Your part passes the lift of a spinning oval to the thin rim of an elastic gear. It is the outer race of a ball bearing that never stays round in service.

All sizes are from the bearing's axis and its ball plane. Inside run 23 balls of 4.366 mm, on a mean circle of 42.166 mm, pushed out 0.5 mm on one axis and in by 0.5 mm on the other. A round cage, 44.8 mm across, must stay clear. Outside is the gear's bore, 49.06 mm when round, with a lead-in of 0.15 mm at 30°. When lifted, the rim cones by 2.4°. The bearing is already oval when the customer slides it in by hand. The oval turns at up to 6,500 rpm, and at worst each lobe presses with about 490 N. Grease lubrication; 5,000 pieces yearly.

The oval passes every point of this race twice a turn, so it bends 13,000 times a minute. Made round in 100Cr6, hardened and ground, at 1.5 mm thick it sees 210,000 × 0.75 × (1/22.6 − 1/23.8), or about 350 MPa, alternating.

A plain cylinder would bear on one edge as the rim cones. The outside is therefore a barrel: a land 0.4 mm wide in the middle, blended by R12 into flanks of 5°, which is more than the rim's 2.4°. At 49.05 mm it slides into the gear with 0.01 mm of play.

The ends lie 0.5 mm below the land, the last 0.4 mm of it at 30°. Together with the gear's 0.15 mm this gives 0.65 mm, so an oval standing 0.5 mm out finds its way into a round bore.

The ball groove is 0.25 mm deep. On the short axis its shoulders then pass the cage with 0.12 mm to spare. The width is 5.2 mm.

The model, in CadQuery:

```python
"""Outer race, about z. Its ball plane lies at z = WAVE_Z, which is 15.2, not at z = 0."""

import math
import cadquery as cq

WAVE_FRONT, WAVE_W = 17.8, 5.2  # z of the race's front face, and the race's width
WAVE_Z = WAVE_FRONT - WAVE_W / 2
FLEX_BORE_D = 49.06
CAM_D = 36.3
RACE_PLAY, BALL_PLAY, RACE_EDGE = 0.01, 0.01, 0.15  # in the flexspline, round the graded balls once pressed
LEAD_ANGLE = 30
RACE_LEAD = 0.5
LEAD_RUN = 1 / math.tan(math.radians(LEAD_ANGLE))  # along the axis, for each mm of radius
CROWN_LAND, CROWN_ANGLE, CROWN_R = 0.4, 5, 12  # the outer race is a barrel, on which the coning rim rocks without levering on its edges
RACE_D = FLEX_BORE_D - RACE_PLAY
BALL_D, INNER_RACE_T = 4.366, 0.75  # 11/64 inch; the inner race under its groove, thinner than the outer
BALL_CIRCLE = CAM_D + 2 * INNER_RACE_T + BALL_D
TRACK_D = BALL_CIRCLE + BALL_D + BALL_PLAY  # of the free outer race
RACE_GROOVE_R, RACE_GROOVE_DEPTH = 0.52 * BALL_D, 0.25

floor, end = TRACK_D / 2, WAVE_W / 2
shoulder = floor - RACE_GROOVE_DEPTH

# The side that faces away from the balls: a land, an arc, a shallow cone and the lead-in
seat = RACE_D / 2
slope = math.tan(math.radians(CROWN_ANGLE))
crest = CROWN_LAND / 2 + CROWN_R * math.tan(math.radians(CROWN_ANGLE / 2))
fall = slope * (end - RACE_LEAD * LEAD_RUN - crest) / (1 - slope * LEAD_RUN)  # where the crown meets the lead-in
lead_z = crest + fall / slope
arc_r = seat - CROWN_R * (1 - math.cos(math.radians(CROWN_ANGLE)))  # where the arc runs into the cone
arc_z = CROWN_LAND / 2 + CROWN_R * math.sin(math.radians(CROWN_ANGLE))

race = (
    cq.Workplane("XZ", origin=(0, 0, WAVE_Z))
    .moveTo(shoulder, -(end - RACE_EDGE))
    .lineTo(shoulder + RACE_EDGE, -end)
    .lineTo(seat - RACE_LEAD, -end)
    .lineTo(seat - fall, -lead_z)
    .lineTo(arc_r, -arc_z)
    .tangentArcPoint((seat, -CROWN_LAND / 2), relative=False)
    .lineTo(seat, CROWN_LAND / 2)
    .tangentArcPoint((arc_r, arc_z), relative=False)
    .lineTo(seat - fall, lead_z)
    .lineTo(seat - RACE_LEAD, end)
    .lineTo(shoulder + RACE_EDGE, end)
    .lineTo(shoulder, end - RACE_EDGE)
    .close()
    .revolve(360, (0, 0), (0, 1))
)

groove = cq.Solid.makeTorus(floor - RACE_GROOVE_R, RACE_GROOVE_R, cq.Vector(0, 0, WAVE_Z), cq.Vector(0, 0, 1))

result = race.cut(cq.Workplane(obj=groove))
```
